Welding current leaves our rotating table through a brush under its rim. The holder guides this brush and insulates it from the machine's cradle.

Heights count from the cradle's deck, sideways from the brush's centreline.

- Cradle: a vertical steel wall with two M6 threads, 19 mm to each side at -24.
- Table: its underside turns at +59.
- Brush: 25 mm wide, 20 thick, 50 long, its middle 14.9 mm out from the wall. It wears by 12 mm and is pushed down 5 mm at fitting.
- Two springs under it: 8 mm in diameter, 12 mm apart, 35 mm long when fitted, 28 N together.
- A live steel plate covers the front, on four M4 screws that reach 10 mm in, 20 mm to each side at -60 and +26. An M8 screw at -58 points outward through it. Its head, 13 mm wide and 8 high, lies behind the plate and is held by a key from the wall's side. Notches in the plate's sides, 18 mm high, clear the M6 screws' 12 mm washers by 3 mm.

Current is 250 A at 35% duty, which heats like a steady 148 A, so the brush gets warm. Make 300 a year.

The holder must insulate, stand a warm brush and hold threads. G10 epoxy laminate does all three, and at 300 a year it is milled from plate.

The block is 54 mm wide, 25 thick and 104 high. A channel, 25.2 mm wide and 20.2 deep, is open to the front and gives the brush 0.2 mm of play. Behind it 4.8 mm of laminate parts the brush from the steel wall. The block ends at +36, so a new brush is guided over 27 mm and a worn one over 15.

The channel's floor is at -6. The fitted springs reach down to -26, so each stands in a 9 mm pocket, 20 mm deep, which keeps it from buckling. The floor's corners are round, at 4.5 mm, for the cutter. The brush never comes that low.

The plate is live, so its M4 threads are blind, with over 11 mm of laminate behind them. A 14 mm recess, 9 deep, takes the M8 head, and a 9 mm hole behind it lets the key in before the holder goes onto the wall, which then bars the way.

CAD program (build123d, mm):

```python
"""Brush holder, laid on its back: y is the height from the deck, and z counts outward from the wall."""

from build123d import *

PITCH = {3: 0.5, 4: 0.7, 5: 0.8, 6: 1, 8: 1.25, 10: 1.5}  # ISO coarse threads
CLEAR = {3: 3.4, 4: 4.5, 5: 5.5, 6: 6.6, 8: 9, 10: 11}  # ISO 273 clearance holes
DOWN = (Align.CENTER, Align.CENTER, Align.MAX)
CUT = Mode.SUBTRACT
BRUSH_W = 25
BRUSH_T = 20
BRUSH_PLAY = 0.2
HOLDER_W, HOLDER_T, HOLDER_TOP, HOLDER_END, CHANNEL_END, CHANNEL_R = 54, 25, 36, -68, -6, 4.5
HOLDER_SCREWS = [(-19, -24), (19, -24)]
STUD_Z = -58
TERMINAL_SCREWS = [(x, z) for x in (-20, 20) for z in (-60, 26)]
BRUSH_MID = HOLDER_T - (BRUSH_T + BRUSH_PLAY) / 2
SPRING_X = 6
SPRING_D = 8
SPRING_POCKET = 20
SINK_D = 14
SINK = 9


def holes(places, d, depth=None, face=Plane.XY):
    """Holes into a face of the piece in hand: blind, or right through."""
    with Locations(*[face.location * Pos(*place) for place in places]):
        if depth:
            Cylinder(d / 2, depth, align=DOWN, mode=CUT)
        else:
            Hole(d / 2)


def tapped(places, m, depth, face):
    """Blind threads, drilled three pitches deeper."""
    holes(places, m, depth, face)
    holes(places, m - PITCH[m], depth + 3 * PITCH[m], face)


face = Plane.XY.offset(HOLDER_T)
with BuildPart() as holder:
    with Locations((0, HOLDER_END)):
        Box(HOLDER_W, HOLDER_TOP - HOLDER_END, HOLDER_T, align=(Align.CENTER, Align.MIN, Align.MIN))
    with BuildSketch(face), Locations((0, CHANNEL_END)):
        RectangleRounded(BRUSH_W + BRUSH_PLAY, 2 * HOLDER_TOP, CHANNEL_R, align=(Align.CENTER, Align.MIN))
    extrude(amount=-BRUSH_T - BRUSH_PLAY, mode=CUT)
    holes([(BRUSH_MID, -SPRING_X), (BRUSH_MID, SPRING_X)], SPRING_D + 1, 2 * SPRING_POCKET, Plane.ZX.offset(CHANNEL_END + SPRING_POCKET))
    holes(HOLDER_SCREWS, CLEAR[6])
    holes([(0, STUD_Z)], CLEAR[8])  # for the key that holds the stud
    holes([(0, STUD_Z)], SINK_D, SINK, face)
    tapped(TERMINAL_SCREWS, 4, 11.5, face)

result = holder.part
```
